Design the sliding body of a cash drawer. Coordinates in mm with the drawer shut: x from the middle, y back from the case's front, z up from the counter.
- A pressed front, 317 x 65, centred at z 59, is spot-welded on and closes it; its back is at y 0.8 and its edges turn back to y 9. Its two slots for papers, 97 x 3 at x ±81, z 50.5, stay clear.
- Fixed rollers, tops at z 71.1, y 22.5, x ±153.8 to ±159.8, carry the sides.
- Rear roller axles, 3.5 tails: x ±153.3, y 335, z 38.5.
- Lock, 19 across and 16 over flats, at z 46; it takes a 100 N pull. Its arm, 3 thick, 16 wide and 26 long, swings down from the -x side at y 25 to 28.
- A 4 mm rod turns in the rear wall at x 0, z 46, and is fitted from above.
- Rear face y 287: a plate on M3 screws at x ±8 and ±38, z 33, stops the drawer with 260 N.
- A lift-out tray, 303.6 wide, with 2 kg of coins, must stop too, near y 23.
- 50,000 a year.

One folded pan of 0.91 mm DC01 can hold all these points. It is pierced, lanced and blanked in a die, folded on the brake, spot-welded to the front and only then powder-coated.

The sides turn outwards at the top in flanges 5.2 mm wide, whose undersides run on the fixed rollers. Behind the rear wall the sides run on as ears for the roller axles, and the floor runs on beside them as gussets, because a bare 0.91 mm ear would bend sideways.

A tab folded up from the floor shares the lock's hole with the front. The lock's nut clamps both, so a pull on the key goes into the floor. A 36 x 4.4 mm slot lets the arm through.

The rod's bearing is a 4.6 mm slot open at the top, so the rod drops in. The plate's screws sit 5 mm above the floor, which takes the stopping blow in its own plane and spares the thin wall. Lanced tabs, 14 mm high, catch the tray.

The part in FreeCAD (millimetres):

```python
"""Drawer."""

import math

import FreeCAD as App
import Part
from FreeCAD import Vector

T_SKIN = 0.76
T_BODY = 0.91
T_ARM = 3.04
WIDTH = 335
TOP = 106
OPENING_W, OPENING_H, OPENING_Z, GAP = 320, 68, 59, 1.5
M3_CLEAR = 3.4
DRAWER_X, DRAWER_REAR, DRAWER_SIDE, DRAWER_BACK, FRONT_DEPTH = 153.3, 287, 72, 68, 9
WELD_TAB, LOCK_TAB, ARM_SLOT = (14, 34), (80, 28, 15), (36, 4.4)  # the slot's edge backs the lock arm if it is slammed while locked
DRAWER_Z = OPENING_Z - OPENING_H / 2 + GAP + T_SKIN
EAR_END, GUSSET_W = 8, 18  # the floor runs on beside each rear roller and braces its ear
TRAY_STOP_Y, TRAY_STOP_Z, TRAY_STOP = 23, 46, (14, 5.5)  # tabs in the sides, which stop the tray when the drawer meets its buffers
REAR_ROLLER_Y, REAR_ROLLER_Z = 335, 38.5
AXLE_TAIL = 3.5
LOCK_Z = 46
LOCK_D = 19
LOCK_FLATS = 16
LOCK_L = 25
ROD_D = 4
ROD_PLAY = 0.6
HOLE_PLAY = 0.2
PLATE_SCREW_X, PLATE_INNER_X, PLATE_SCREW_Z = 38, 8, 33  # a row close over the drawer's fold, which leads the stop's blow into the floor and spares the thin wall
PLATE_SCREWS = [(s * x, PLATE_SCREW_Z) for x in (PLATE_SCREW_X, PLATE_INNER_X) for s in (-1, 1)]

X_AXIS = Vector(1, 0, 0)
FLAT = App.Rotation()
FACING = App.Rotation(X_AXIS, 90)  # x to the right and z up; the normal points to the front
SIDEWAYS = App.Rotation(Vector(1, 1, 1), 120)  # y to the right and z up; the normal points along x


def block(xs, ys, zs):
    """A box between two x, two y and two z."""
    size = [b - a for a, b in (xs, ys, zs)]
    return Part.makeBox(*size, Vector(xs[0], ys[0], zs[0]))


def prism(points, depth):
    """The polygon through points, extruded by the vector depth."""
    return Part.Face(Part.makePolygon(points + points[:1])).extrude(depth)


def slot(a, b, d, depth):
    """A slot of width d with its round ends centred on a and b, extruded by the vector depth."""
    along = (b - a).normalize() * (d / 2)
    across = depth.cross(b - a).normalize() * (d / 2)
    edges = [
        Part.LineSegment(a + across, b + across).toShape(),
        Part.Arc(b + across, b + along, b - across).toShape(),
        Part.LineSegment(b - across, a - across).toShape(),
        Part.Arc(a - across, a - along, a + across).toShape(),
    ]
    return Part.Face(Part.Wire(edges)).extrude(depth)


def folded(origin, rotation, length, t, path):
    """Bent sheet: path is its middle line on the plane, with square bends of inside radius t."""
    up = Vector(0, 0, 1)
    points = [Vector(u, v, 0) for u, v in path]
    edges = []
    first = last = None
    # along the left face of the sheet, then back along the other
    for way in (points, points[::-1]):
        runs = [(b - a).normalize() for a, b in zip(way, way[1:])]
        start = way[0] + up.cross(runs[0]) * (t / 2)
        stop = way[-1] + up.cross(runs[-1]) * (t / 2)
        if last is None:
            first = start
        else:
            edges.append(Part.LineSegment(last, start).toShape())
        last = start
        for corner, a, b in zip(way[1:], runs, runs[1:]):
            centre = corner + (b - a) * (1.5 * t)
            r = t if a.cross(b).z > 0 else 2 * t
            bend = centre - b * r
            middle = centre + (a - b) * (r / math.sqrt(2))
            after = centre + a * r
            edges.append(Part.LineSegment(last, bend).toShape())
            edges.append(Part.Arc(bend, middle, after).toShape())
            last = after
        edges.append(Part.LineSegment(last, stop).toShape())
        last = stop
    edges.append(Part.LineSegment(last, first).toShape())
    sheet = Part.Face(Part.Wire(edges)).extrude(up * length)
    sheet.Placement = App.Placement(origin, rotation)
    return sheet


def mirrored(shape):
    return shape.mirror(Vector(0, 0, 0), X_AXIS)


x, z, top = DRAWER_X - T_BODY / 2, DRAWER_Z + T_BODY / 2, DRAWER_SIDE - T_BODY / 2
front, rear, end, y = 3.2, DRAWER_REAR - 3, REAR_ROLLER_Y + EAR_END, DRAWER_REAR - T_BODY / 2
side, tab_y, back_x = [(OPENING_W / 2 - GAP, top), (x, top), (x, z)], T_SKIN + T_BODY / 2, DRAWER_X - GUSSET_W - 2

drawer = folded(Vector(0, end, 0), FACING, end - front, T_BODY, side + [(-u, v) for u, v in side[::-1]])
drawer = drawer.cut(block((-WIDTH, WIDTH), (0, FRONT_DEPTH + 2), (DRAWER_SIDE - 4, TOP)))

# the sides run on as ears for the rear rollers
ear_line = [(rear, TOP), (rear, DRAWER_SIDE - 3), (REAR_ROLLER_Y + 3, REAR_ROLLER_Z + EAR_END), (end, REAR_ROLLER_Z + 3), (end, TOP)]
ears = prism([Vector(-WIDTH, u, v) for u, v in ear_line], Vector(2 * WIDTH, 0, 0))
axles = Part.makeCylinder((AXLE_TAIL + HOLE_PLAY) / 2, 2 * WIDTH, Vector(-WIDTH, REAR_ROLLER_Y, REAR_ROLLER_Z), X_AXIS)
drawer = drawer.cut(ears).cut(axles)

# leaves a gusset under each ear
gusset_line = [(-back_x - 2, rear), (back_x + 2, rear), (DRAWER_X - 8, end), (8 - DRAWER_X, end)]
drawer = drawer.cut(prism([Vector(u, v, DRAWER_Z) for u, v in gusset_line], Vector(0, 0, T_BODY)))

# each tray stop is stood up from the side's face and leaves a window before it
stop_w, stop_l = TRAY_STOP
stop_z = (TRAY_STOP_Z - stop_w / 2, TRAY_STOP_Z + stop_w / 2)
drawer = drawer.cut(block((-DRAWER_X - 1, DRAWER_X + 1), (TRAY_STOP_Y - stop_l, TRAY_STOP_Y), stop_z))
tray_stop = block((x - stop_l, x), (TRAY_STOP_Y - T_BODY / 2, TRAY_STOP_Y + T_BODY / 2), stop_z)
weld_line = [(x, FRONT_DEPTH), (x, tab_y), (x - WELD_TAB[0], tab_y)]
weld_tabs = [
    folded(Vector(0, 0, DRAWER_Z + 5), FLAT, WELD_TAB[1], T_BODY, [(s * u, v) for u, v in weld_line])
    for s in (1, -1)
]
for tab in [tray_stop, mirrored(tray_stop)] + weld_tabs:
    drawer = drawer.fuse(tab).removeSplitter()

drawer = drawer.fuse(
    folded(Vector(-back_x, 0, 0), SIDEWAYS, 2 * back_x, T_BODY, [(rear - 5, z), (y, z), (y, DRAWER_BACK)])
).removeSplitter()

root, waist, crown = LOCK_TAB  # the lock's nut clamps this tab to the front, and so ties both to the floor
drawer = drawer.fuse(
    folded(Vector(-root, 0, 0), SIDEWAYS, 2 * root, T_BODY, [(FRONT_DEPTH, z), (tab_y, z), (tab_y, LOCK_Z + crown)])
).removeSplitter()
beside_line = [(root, DRAWER_Z + 6), (root, TOP), (crown, TOP), (crown, LOCK_Z + crown), (waist, LOCK_Z)]
beside = prism([Vector(u, 0, v) for u, v in beside_line], Vector(0, FRONT_DEPTH, 0))
flats = (LOCK_FLATS + 0.3) / 2
lock_hole = Part.makeCylinder((LOCK_D + 0.3) / 2, FRONT_DEPTH, Vector(0, 0, LOCK_Z), Vector(0, 1, 0)).common(
    block((-flats, flats), (0, FRONT_DEPTH), (LOCK_Z - LOCK_D, LOCK_Z + LOCK_D))
)
drawer = drawer.cut(beside).cut(mirrored(beside)).cut(lock_hole)

# the rod's bearing, open at the top
bearing = slot(Vector(0, DRAWER_REAR, LOCK_Z), Vector(0, DRAWER_REAR, LOCK_Z + 40), ROD_D + ROD_PLAY, Vector(0, -T_BODY, 0))
drawer = drawer.cut(bearing)
for u, v in PLATE_SCREWS:
    drawer = drawer.cut(Part.makeCylinder(M3_CLEAR / 2, T_BODY, Vector(u, DRAWER_REAR, v), Vector(0, -1, 0)))

slot_l, slot_w = ARM_SLOT
arm_y, reach = LOCK_L + T_ARM / 2, (slot_l - slot_w) / 2
drawer = drawer.cut(
    slot(Vector(-6 - reach, arm_y, DRAWER_Z), Vector(-6 + reach, arm_y, DRAWER_Z), slot_w, Vector(0, 0, T_BODY))
)

result = drawer.removeSplitter()
Part.show(result)
```
